A hollow post stands in the middle of a centrifuge rotor's bowl, and a knob screws onto it to hold the lid down with 240 N. Measure from the face of the mound it stands on. Below that face is an M27 x 1 tapped hole, 6.5 mm deep, which grows 0.017 mm in radius at 15,000 rpm; a 22 mm bore continues under it. The knob has an M30 x 2 thread whose lower end stops 2 mm above the face after four turns, a plain 28 mm bore above that, and an O-ring, 25 x 2 mm, whose centre stops at 18.5 mm and needs about 15 % squeeze. Inside the post, a loose screw with a 21 mm flange must be caught when the flange's top is 2.35 mm above the face. A hex key reaches that screw from above. The post is steamed at 121 °C, and 1,000 are made a year.

Everything here is round and threaded, so the hub is turned from 7075-T6 bar and hard anodised. The 22 mm bore continues the one below and lets flange and key pass. That leaves little wall at the stud: 1.7 mm at the 25.4 mm thread relief. Tightened to 30 N m, the stud pulls about 6.5 kN, or 51 MPa there, and this preload keeps the shoulder seated as the hole grows.

The M30 thread is full size up to 10 mm above the face, which gives the knob its 8 mm, four turns. Above it a smooth 27.5 mm land guides the knob by its thread's crests before the threads meet. The top ends at 18.5 mm in a 1.2 mm chamfer. Its face lies 0.67 mm from the O-ring's centre, so the 2 mm cord is squeezed by 16 %, and only at the end of the travel. A groove for a standard 22 mm circlip catches the screw.

CAD program (build123d, mm):

```python
"""Hub. Heights are from the rotor's foot, 29 mm below the face of the mound (MOUND_Z)."""

from build123d import *

BREAK = 0.5
SHOULDER_Z = 17.5
MOUND_Z = 29
HUB_TOP, HUB_CHAMFER, LAND_D, HUB_BORE, BORE_LEAD = 47.5, 1.2, 27.5, 22, 2
THREAD_D = 30
THREAD_TOP = 40
THREAD_LEAD = 1
STUD_D, STUD_PITCH, STUD_END = 27, 1, 23  # the lathe can't thread a post inside the bowl, so it is screwed into the mound at 30 N m, which keeps it seated as the mound grows at speed
SCREW_PITCH = 1.5
COLLAR_T = 3
SCREW_TURNS = 6
SPARE_TURNS = 0.5
DISC_T = 1.1
HUB_CLIP = (23, 1.1, 1, 2.5)
STUD_LEAD = 0.7 * STUD_PITCH
SCREW_Z = SHOULDER_Z + DISC_T
HUB_CLIP_Z = SCREW_Z + COLLAR_T + (SCREW_TURNS + SPARE_TURNS) * SCREW_PITCH
STUD_RELIEF = (STUD_D / 2 - 0.8 * STUD_PITCH, MOUND_Z - 2 * STUD_PITCH, MOUND_Z)
HUB_CLIP_GROOVE = (HUB_CLIP[0] / 2, HUB_CLIP_Z + HUB_CLIP[2] - HUB_CLIP[1], HUB_CLIP_Z + HUB_CLIP[2])
HUB = [
    (HUB_BORE / 2, STUD_END + BREAK), (HUB_BORE / 2 + BREAK, STUD_END), (STUD_D / 2 - STUD_LEAD, STUD_END), (STUD_D / 2, STUD_END + STUD_LEAD), (STUD_D / 2, MOUND_Z),  # stud
    (THREAD_D / 2, MOUND_Z), (THREAD_D / 2, THREAD_TOP - THREAD_LEAD), (LAND_D / 2, THREAD_TOP),  # thread
    (LAND_D / 2, HUB_TOP - HUB_CHAMFER), (LAND_D / 2 - HUB_CHAMFER, HUB_TOP), (HUB_BORE / 2 + BREAK, HUB_TOP), (HUB_BORE / 2, HUB_TOP - BORE_LEAD),  # land
]


def half_section(corners):
    with BuildSketch(Plane.XZ) as sketch:
        Polygon(*[corner[:2] for corner in corners], align=None)
        for r, z, radius in (corner for corner in corners if len(corner) == 3):
            fillet(sketch.vertices().sort_by_distance((r, z))[0], radius)
    return sketch.sketch


def groove(open_r, floor_r, z0, z1):
    return half_section([(open_r, z0), (floor_r, z0), (floor_r, z1), (open_r, z1)])


with BuildPart() as hub:
    revolve(half_section(HUB), Axis.Z)
    revolve(groove(STUD_D, *STUD_RELIEF), Axis.Z, mode=Mode.SUBTRACT)
    revolve(groove(0, *HUB_CLIP_GROOVE), Axis.Z, mode=Mode.SUBTRACT)

result = hub.part
```
